Two small ball bearings carry each joint of a camera gimbal, and they must have no play. This part sits between their inner rings and sets the preload.

The bearings are type 686: 6 mm bore, 13 mm outside, 5 mm wide, with inner rings 8.2 mm across. Their outer rings are held apart by a land in the housing, nominally 4.5 mm long and 11.4 mm in bore. A threaded collar on the 5.99 mm shaft clamps the inner rings against this part.

Gauged under 10 N, the inner rings of a pair stand inward of the outer ones by about 0.08 mm together. Aim for that same 10 N as preload. Land and bearings vary by hundredths from joint to joint. 900 a year.

Preload comes from a length difference: the spacer must be shorter than the land by the offset of the two inner rings. Nominally that is 4.5 - 0.08 = 4.42 mm.

Hundredths decide here, and they differ in every joint, so no fixed length will do. The ring is turned from stainless 303, faced at both ends, and then lapped to suit its own housing and bearings. At 900 a year that handwork is bearable.

The outside is 8 mm, just under the inner ring's 8.2, so it presses on that ring alone. It stays 1.7 mm clear of the housing's land. The bore is 6.1 mm and slides freely over the shaft, which centres it. That leaves a wall of 0.95 mm and about 21 mm² of end face. The collar's clamping force runs through it as well: even 500 N would be 24 MPa and shorten it by less than 0.001 mm, so it keeps the length it was lapped to.

CAD program (CadQuery, mm):

```python
"""Bearing spacer. Lapped to the length of its housing's land, less the offsets of both inner rings gauged under 10 N, which preloads the bearings."""

import cadquery as cq

TUBE_TIP = 4.5
BEARING_W = 5
WEB_TO = 19
PRELOAD_OFFSET = 0.08                       # end play and give of the pair
BEARING_SPACER, SPACER_BORE = WEB_TO - TUBE_TIP - 2 * BEARING_W - PRELOAD_OFFSET, 6.1
COLLAR_D = 8
bore = SPACER_BORE
diameter = COLLAR_D
height = BEARING_SPACER

result = cq.Workplane("XY").circle(diameter / 2).circle(bore / 2).extrude(height)
```
